The base of a patient bed is a 10 mm steel plate, 480 wide, that carries two lifting columns. It spans from a pivot to two wheels and needs stiffening along both sides.

Datum: pivot axis, on the plate's top; x toward the wheels.
- Wheels at x 1,010; their housings begin at x 980.
- Columns at x 470 and 970, reaching 75 to each side of the middle.
- Worst case, a 200 kg patient on the foot end: 1.3 kN m of bending in the base at the first column.
- Room on each side: y 180 to 240, up to 80 above the plate; the plate's corners round off beyond x −60.
- Floor is mopped.
- 120 a year, two to a bed.

The plate alone would survive 1.3 kN m, at about 160 MPa, but it would feel like a springboard. What it lacks is height, so a standing tube goes along each side.

Box tube 30 x 50 x 3, standing on its narrow side, raises the section's stiffness about 25 times and brings the stress down to about 65 MPa. Mild steel is ample for that, and it welds to the plate without fuss.

Each piece is 990 long, from x −40 to x 950. It starts behind the pivot and stops 30 short of the wheel housings, so nearly the whole span is stiffened. At y 200 to 230 it leaves the middle free for the columns. At 50 high it stays well under the 80 allowed. Two square saw cuts are all the work, and the tube is coated together with the plate.

The part in FreeCAD (millimetres):

```python
"""Base stiffener. The origin lies 1150 from the pivot axis, toward the wheels, and in the middle of the tube's section: 25 above the plate and 215 to the side of the pivot. z is up."""

import FreeCAD as App
import Part
from FreeCAD import Vector

TUBE_WALL = 3
STIFFENER = (30, 50)


def box_tube(width, height, start, end):
    length = end - start
    outer = Part.makeBox(length, width, height, Vector(start, -width / 2, -height / 2))
    outer = outer.makeFillet(TUBE_WALL, [e for e in outer.Edges if e.BoundBox.XLength > length / 2])
    inner = Part.makeBox(length, width - 2 * TUBE_WALL, height - 2 * TUBE_WALL,
                         Vector(start, TUBE_WALL - width / 2, TUBE_WALL - height / 2))
    return outer.cut(inner)


result = box_tube(*STIFFENER, -1190, -200)
Part.show(result)
```
